This bolt draws a square's rule into its slot when a finger nut is tightened. Measure x along the bolt from the open side of the slot.

The head's bore is 6.5 mm to x = 23.5, then 5.2 mm to x = 28. The rule is 2.4 mm thick, centred on the axis, with its inner edge at x = 17. A groove in one flat, 1 mm deep, runs from x = 3.25 to 5.75; pull on its inner wall, with up to 490 N. A washer at x = 28 to 28.8 stops the bolt turning: its key is 1.45 mm wide and ends 1.55 mm from the axis. Seen from the nut, the key lies a quarter turn clockwise from the side the groove faces. The nut's M5 thread lies at x = 33.1 to 38.2 when tight.

For refitting the rule, the bolt is pushed back up to 1.6 mm and must stay inside the head. Damp workshop; 4,000 a year.

The rule fills the middle of the bore, so the bolt has to pass beside it. A 6.35 mm stem is cut away to a segment 1.725 mm thick, 0.25 mm clear of the rule. The 490 N pull acts 1.36 mm off the segment's centre and gives about 400 MPa, so the bolt is heat-treated 42CrMo4, turned from bar, milled, and plated against rust.

The cut leaves a tang 1.6 mm thick that stands 0.8 mm into the groove. Its sides taper and its top is bevelled at both ends, to lead the rule in. The cutaway is 13.5 mm long, so it still clears the rule's edge by 0.65 mm with the bolt pushed back 1.6 mm.

The stem ends 0.85 mm short of the step in the bore when locked, so the rule seats before the bolt bottoms. A 3.8 mm neck gives the threading tool its run-out. The keyway is 1.6 mm wide with its floor 1.3 mm from the axis, and runs out at the tail so that the washer slides on.

The part in OpenSCAD (millimetres):

```openscad
// Lock bolt. Along z from the tang's end; the tang and the cutaway face -x, the keyway -y.

$fn = 96;
eps = 0.01;

LEAD = 0.5;
THREAD_D = 5;
STEM_D = 6.35;
STEM_L = 18.5;
TANG_W = 1.6;
TANG_H = 1.05;
CUTAWAY_L = 13.5;
CUTAWAY_Z = 1.45;
// beyond these lengths the tang's sides and top lead the rule in
TANG_FLAT = 3.6;
TANG_CREST = 4.4;
TANG_BEVEL = 30;
// thread relief
NECK_D = 3.8;
NECK_L = 2;
// for the washer's key
KEYWAY_W = 1.6;
KEYWAY_FLOOR = 1.3;
KEYWAY_AT = 22.5;
KEYWAY_CUTTER_D = 12;
BOLT_L = 37;
DOME_D = 4;
DOME_L = 2.2;

module bolt() {
    dome_steps = $fn / 4;
    rotate_extrude()
        polygon(concat(
            [[0, 0], [TANG_FLAT / 2, 0], [STEM_D / 2, LEAD], [STEM_D / 2, STEM_L],
             [NECK_D / 2, STEM_L], [NECK_D / 2, STEM_L + NECK_L], [THREAD_D / 2, STEM_L + NECK_L],
             [THREAD_D / 2, BOLT_L - DOME_L - LEAD], [DOME_D / 2, BOLT_L - DOME_L]],
            [for (i = [0 : dome_steps])
                let (a = 90 * i / dome_steps)
                [DOME_D / 2 * cos(a), BOLT_L - DOME_D / 2 + DOME_D / 2 * sin(a)]]
        ));
}

// Cutaway for the rule; the tang that it leaves tapers toward both ends
module cutaway() {
    side = STEM_D / 2 + eps;
    translate([CUTAWAY_Z - STEM_D, 0, 0])
        rotate([90, 0, 90])
            linear_extrude(STEM_D)
                polygon([[-TANG_FLAT / 2, TANG_W], [TANG_FLAT / 2, TANG_W],
                         [STEM_D / 2, TANG_W - LEAD], [side, TANG_W - LEAD],
                         [side, TANG_W + CUTAWAY_L], [-side, TANG_W + CUTAWAY_L],
                         [-side, TANG_W - LEAD], [-STEM_D / 2, TANG_W - LEAD]]);
}

// Top of the tang, bevelled at both ends
module tang_top() {
    fall = (STEM_D - TANG_CREST) / 2 * tan(TANG_BEVEL);
    side = STEM_D / 2 + eps;
    translate([CUTAWAY_Z - TANG_H, 0, -eps])
        linear_extrude(TANG_W + 2 * eps)
            polygon([[0, -TANG_CREST / 2], [0, TANG_CREST / 2],
                     [fall, STEM_D / 2], [fall, side],
                     [-STEM_D, side], [-STEM_D, -side],
                     [fall, -side], [fall, -STEM_D / 2]]);
}

module keyway() {
    cutter_y = -KEYWAY_FLOOR - KEYWAY_CUTTER_D / 2;
    rotate([90, 0, 90])
        linear_extrude(KEYWAY_W, center = true)
            hull()
                for (z = [KEYWAY_AT, BOLT_L])
                    translate([cutter_y, z])
                        circle(d = KEYWAY_CUTTER_D);
}

difference() {
    bolt();
    cutaway();
    tang_top();
    keyway();
}
```
